In an electric motor the rear ball bearing, 40 mm across and 12 mm wide, must be free to slide along the shaft as the motor warms up, without wearing its aluminium shield. The shield offers a bore of 45 H6, 17 mm deep, with a flat floor. Behind the bearing goes a wave washer, 39.6 mm outside and 33.2 mm inside, which pushes it forward with 70 N at a height of 1.9 mm and needs a hard seat. A 17 mm shaft journal ends inside. The bearing brings 250 N radially, and the shield may run 100 K above room temperature.

A bearing ring that creeps and slides would wear aluminium, so I put C45 steel between them. The piece is round throughout and is turned from tube, with bore and outside in one chucking, so that they run true.

The outside is 45.08 mm. With tolerances, at least 0.048 mm of interference remains. Aluminium outgrows steel by about 0.00046 mm per kelvin on this diameter, so the sleeve stays tight up to some 100 K of warming.

The bore is turned to 40.04 mm, and pressing in closes it by about half the play, which leaves a sliding fit. The wall of 2.5 mm is ample: 250 N over 40 x 12 mm is only 0.5 MPa.

At the bottom a 1.5 mm lip, open to 31 mm, backs the washer over its whole width. Chamfers at the mouth lead the bearing in, and the rear edge is tapered to start the press fit.

CAD program (FreeCAD, mm):

```python
"""Bearing sleeve."""

import FreeCAD as App
import Part
from FreeCAD import Vector

LEAD = 0.5  # lead-in chamfers
SLEEVE_OD, SLEEVE_L, SLEEVE_LIP, SLEEVE_HOLE = 45, 17, 1.5, 31
SLEEVE_TIGHT = 0.08
SLEEVE_PLAY = 0.04
REAR_BEARING = (17, 40, 12, 24.4, 6.7)


def half_section(points):
    """A closed outline in the XZ plane, from (radius, height) points."""
    corners = [Vector(r, 0, z) for r, z in points]
    return Part.Face(Part.makePolygon(corners + corners[:1]))


SLEEVE_OUTSIDE = [(SLEEVE_OD / 2 - 0.3, 0), ((SLEEVE_OD + SLEEVE_TIGHT) / 2, 0.3), ((SLEEVE_OD + SLEEVE_TIGHT) / 2, SLEEVE_L - 1), (SLEEVE_OD / 2 - LEAD, SLEEVE_L)]
SLEEVE_INSIDE = [(REAR_BEARING[1] / 2 + LEAD, 0), ((REAR_BEARING[1] + SLEEVE_PLAY) / 2, 1), ((REAR_BEARING[1] + SLEEVE_PLAY) / 2, SLEEVE_L - SLEEVE_LIP),
                 (SLEEVE_HOLE / 2, SLEEVE_L - SLEEVE_LIP), (SLEEVE_HOLE / 2, SLEEVE_L)]

sleeve = half_section(SLEEVE_OUTSIDE + SLEEVE_INSIDE[::-1]).revolve(Vector(0, 0, 0), Vector(0, 0, 1), 360)

result = sleeve
Part.show(result)
```
